- Presses the end of a toothed lifting belt into a grooved anchor on a robot's arm, so that the belt cannot climb out.
- Belt: 50 mm wide. Its back stands 1.5 mm above the anchor's face when the teeth are seated.
- Anchor: 78 mm across the belt, 65 mm along it, with M6 threads 32 mm either side of the belt's middle and 20 mm either side of the anchor's.
- Load: up to 3.8 kN of belt pull. The 25° tooth flanks turn part of it into a lifting force.
- A fitter must be able to tighten it without feel or gauge.
- Two for each robot, 800 a year.

The flanks lift the belt with 3.8 × tan 25° = 1.8 kN, which four M6 screws hold many times over. The real risk is a fitter who crushes the belt.

So the clamp limits itself. A recess 50.2 mm wide and 1.2 mm deep takes the 1.5 mm back. After 0.3 mm of squeeze the ledges on both sides land on the anchor, and more torque only loads metal. The recess also keeps the belt straight, with 0.1 mm beside each edge.

The blank is 12 mm flat bar in 6061-T6, sawn to the anchor's 78 × 65 mm, so only the recess and the holes are machined. The screws sit in the middle of the 13.9 mm ledges, their heads sunk by 5 mm with 7 mm of metal below.

CAD program (CadQuery, mm):

```python
"""Belt clamp."""

import cadquery as cq

CLEAR = {3: 3.4, 4: 4.5, 5: 5.5, 6: 6.6, 8: 9, 10: 11, 12: 13.5}  # ISO 273 medium
SUNK = {4: 8, 5: 9.5, 6: 11, 8: 15}  # counterbores for ISO 4762
BELT_W = 50
ANCHOR = (20, 78, 65)
CLAMP_BOLTS = [(y, z) for y in (-32, 32) for z in (-20, 20)]
CLAMP_T = 10.8
CLAMP_LEDGE = 1.2

belt_channel = cq.Workplane("YZ").rect(BELT_W + 0.2, ANCHOR[2]).extrude(CLAMP_LEDGE)

result = (
    cq.Workplane("YZ", origin=(-CLAMP_T, 0, 0))
    .rect(ANCHOR[1], ANCHOR[2])
    .extrude(CLAMP_T + CLAMP_LEDGE)
    .cut(belt_channel)
    .faces("<X")
    .workplane(origin=(-CLAMP_T, 0, 0))
    .pushPoints(CLAMP_BOLTS)
    .cboreHole(CLEAR[6], SUNK[6], 5)
)
```
